At the tip of a robot's wrist, a ring must clamp the last gear in place and carry the seal round the turning tool flange. Datum is the gear's front face, with distances toward the tool.

The gear's rim is 70 mm across, with fourteen clearance holes for M3 on a 63 mm circle. They are not evenly spaced: six lie at 0 and ±32° from the x axis and eight at ±18 and ±36° from the y axis, on both sides. An O-ring groove in its face spans 53.4 to 57.6 mm. Inside that, the gear's body, 52 mm across, stands out 7.5 mm.

The tool flange is 40 mm in diameter. It runs from 8 to 21.5, and its last 5 mm must stay free for the gripper. The lip seal is 40 × 47 × 4 and is pressed in from the gear's side.

The screws clamp with about 2 kN each. Swarf and oil reach this place first. The fitter also needs a zero mark to line the flange up by: at zero, the flange's pin hole lies on +y. We make 300 a year.

All its working faces are round and share one axis, so it is turned from 6061-T6 bar in one piece. The screw holes and the mark are then milled, and the ring is tumbled and painted.

The rim is 6.5 mm thick and 70 mm across, like the gear. Inside the screw circle a crown of 56 mm rises to 14.5. The 5.5 mm screw heads clear it by 0.75 mm.

The back bore is 52 mm and fits over the gear's body. Its chamfer ends at 53 mm, so the flat face still covers the whole O-ring groove. The seal's seat, 47 mm, lies from 8.5 to 12.5. A shoulder in front holds the seal and leaves 0.5 mm round the flange.

A low lip, 44 mm across, keeps swarf on the crown from sliding straight into that gap. It ends at 15.5, which leaves 6 mm of the flange free. The zero mark is a 3.2 mm dimple in the crown.

CAD program (build123d, mm):

```python
"""Nose ring. z runs toward the tool from the wrist's centre; the gear's front face, the brief's datum, is at z = 53.5."""

import math
from collections import namedtuple
from build123d import *

STOCK = 2  # metal over a counterbore's floor, unless told
LEAD_IN = 0.5
THREAD = {3: 0.5, 4: 0.7, 5: 0.8, 6: 1, 8: 1.25, 10: 1.5, 12: 1}  # pitches; that of M12 is fine
TAP_DRILL = {3: 2.5, 4: 3.3, 5: 4.2, 6: 5, 8: 6.8, 10: 8.5, 12: 11}
CLEAR = {3: 3.4, 4: 4.5, 5: 5.5}
NOTCH_RUN = 8  # of counterbores that are open to one side; this ring has none
MARK = 3.2
WRIST_R = 35
NOSE = (28, 39, 45, 53.5, 60, 68)  # machined nose begins; motor flange; reducer; nose ring; its face; its crown
NOSE_PCD = 63
CROWN_D = 56
NOSE_LIP = (44, 1)
NOSE_LONG = [a + b for a in (90, 270) for b in (-36, -18, 18, 36)]
NOSE_SHORT = [a + b for a in (0, 180) for b in (-32, 0, 32)]
J6_FACE = 63
J6_BODY = 52
TOOL_D = 40
X, Y, Z = Vector(1, 0, 0), Vector(0, 1, 0), Vector(0, 0, 1)


def facing(at, way):
    """A plane that looks along way; its x is the piece's x where it can be."""
    return Plane(at, x_dir=Y if abs(Vector(way).X) > 0.5 else X, z_dir=way)


def polar(r, angle):
    return r * math.cos(math.radians(angle)), r * math.sin(math.radians(angle))


def circle_of(at, way, pcd, angles):
    return [facing(at, way).from_local_coords(polar(pcd / 2, a)) for a in angles]


def rod(at, way, d, length):
    return Solid.make_cylinder(d / 2, length, facing(at, way))


def turned(profile, plane=Plane.XY):
    """A profile of (radius, height), revolved about the plane's z."""
    return Solid.revolve(Face(Wire.make_polygon([(r, 0, z) for r, z in profile])), 360, Axis.Z).moved(plane.location)


def take(*solids):
    add(list(solids), mode=Mode.SUBTRACT)


Cut = namedtuple("Cut", "kind way points d depth over more", defaults=(0, 0, 0, None))


def sunk(points, way, d, over=STOCK, island=None):
    """Counterbores and spot faces, given by their floors; island is the diameter of a boss that stays in the middle."""
    return Cut("bore", Vector(way), [Vector(p) for p in points], d, 0, over, island)


def drilled(points, way, d, depth):
    return Cut("drill", Vector(way), [Vector(p) for p in points], d, depth)


def drill_depth(cut):
    """How deep the drill's full diameter goes."""
    if cut.kind == "tap":
        return cut.depth + (2 * THREAD[cut.d] + 0.5 if cut.more else 2 * THREAD[cut.d])
    return cut.depth + (0.8 if cut.kind == "ream" else 0.5)


def drill_size(cut):
    return {"tap": TAP_DRILL.get(cut.d), "ream": round(cut.d - 0.2, 1) if cut.d < 13 else cut.d - 0.25, "drill": cut.d}[cut.kind]


def slab(plane, w, h, r, height):
    with BuildSketch(plane) as shape:
        Circle(r) if 2 * r >= w == h else SlotOverall(w, h) if 2 * r >= h else RectangleRounded(w, h, r)
    return Solid.extrude(shape.sketch.face(), plane.z_dir * height)


def removed(cut, at):
    """The metal that a feature takes at one of its points."""
    plane, r = facing(at, cut.way), cut.d / 2
    if cut.kind == "face":
        everything = slab(plane, 900, 900, 1, 60)
        return everything.cut(*[slab(facing(Vector(c), cut.way), w, h, radius, 60) for c, w, h, radius in cut.more]) if cut.more else everything
    if cut.kind == "pocket":
        return slab(plane, *cut.more, cut.over + 1)
    if cut.kind == "notch":
        out = cut.more[cut.points.index(at)]
        return slab(Plane(at + out * NOTCH_RUN / 2, x_dir=out, z_dir=cut.way), cut.d + NOTCH_RUN, cut.d, r, cut.over + 1)
    if cut.kind == "seat":
        return turned([(0, 0), (r + LEAD_IN, 0), (r, -LEAD_IN), (r, -cut.depth), (0, -cut.depth)], plane)
    if cut.kind == "groove":
        radius, first, last = cut.more
        with BuildSketch(plane) as groove_:
            SlotArc(Edge.make_circle(radius, start_angle=0, end_angle=last - first), cut.d, rotation=first)
        return Solid.extrude(groove_.sketch.face(), cut.way * (cut.over + 1))
    if cut.kind == "bore" and cut.more:
        return turned([(cut.more / 2, 0), (r, 0), (r, cut.over + 1), (cut.more / 2, cut.over + 1)], plane)
    if cut.kind in ("bore", "spot"):
        return rod(at - cut.way * cut.depth, cut.way, cut.d, cut.depth + cut.over + (cut.over > 0))
    if cut.kind == "countersink":
        return turned([(0, 0), (r, 0), (0, -r)], plane)
    core, deep = drill_size(cut) / 2, drill_depth(cut)
    tip = [(core, -deep), (0, -deep - core * math.tan(math.radians(31)))]
    if cut.kind == "drill":
        return turned([(0, 0), (r, 0), *tip], plane)
    full = cut.depth + (2 * THREAD[cut.d] if cut.kind == "tap" and cut.more else 0)
    mouth = [(r + 0.3, 0), (r, -0.3)] if cut.kind == "ream" else [(r, 0)]
    return turned([(0, 0), *mouth, (r, -full), (core, -full), *tip], plane)


def machine(cuts):
    for cut in cuts:
        take(*[removed(cut, at) for at in cut.points])


NOSE_SEAL = (TOOL_D, 47, 4)
NOSE_SEAL_Z = J6_FACE - 1
NOSE_RING_PROFILE = ([(WRIST_R - 0.3, NOSE[3]), (WRIST_R, NOSE[3] + 0.3), (WRIST_R, NOSE[4] - 0.5), (WRIST_R - 0.5, NOSE[4]), (CROWN_D / 2, NOSE[4]), (CROWN_D / 2, NOSE[5] - 1.5), (CROWN_D / 2 - 1.5, NOSE[5]),
                      (NOSE_LIP[0] / 2, NOSE[5]), (NOSE_LIP[0] / 2, NOSE[5] + NOSE_LIP[1])],
                     [(TOOL_D / 2 + 0.5, NOSE[5] + NOSE_LIP[1]), (TOOL_D / 2 + 0.5, NOSE_SEAL_Z + NOSE_SEAL[2]), (NOSE_SEAL[1] / 2, NOSE_SEAL_Z + NOSE_SEAL[2]), (NOSE_SEAL[1] / 2, NOSE_SEAL_Z), (NOSE_SEAL[1] / 2 + LEAD_IN, NOSE_SEAL_Z - LEAD_IN),
                      (J6_BODY / 2, NOSE_SEAL_Z - LEAD_IN), (J6_BODY / 2, NOSE[3] + LEAD_IN), (J6_BODY / 2 + LEAD_IN, NOSE[3])])
NOSE_RING_CUTS = [
    drilled(circle_of((0, 0, NOSE[3]), Z, NOSE_PCD, NOSE_LONG + NOSE_SHORT), -Z, CLEAR[3], NOSE[4] - NOSE[3]),
    sunk(circle_of((0, 0, NOSE[5] - 1), Z, 48, [90]), Z, MARK, 1),  # the zero mark, in line with the tool flange's pin hole at zero
]
profile = NOSE_RING_PROFILE
cuts = NOSE_RING_CUTS

with BuildPart() as piece:
    with BuildSketch(Plane.XZ):
        Polygon(*profile[0], *profile[1], align=None)
    revolve(axis=Axis.Z)
    machine(cuts)

result = piece.part
```
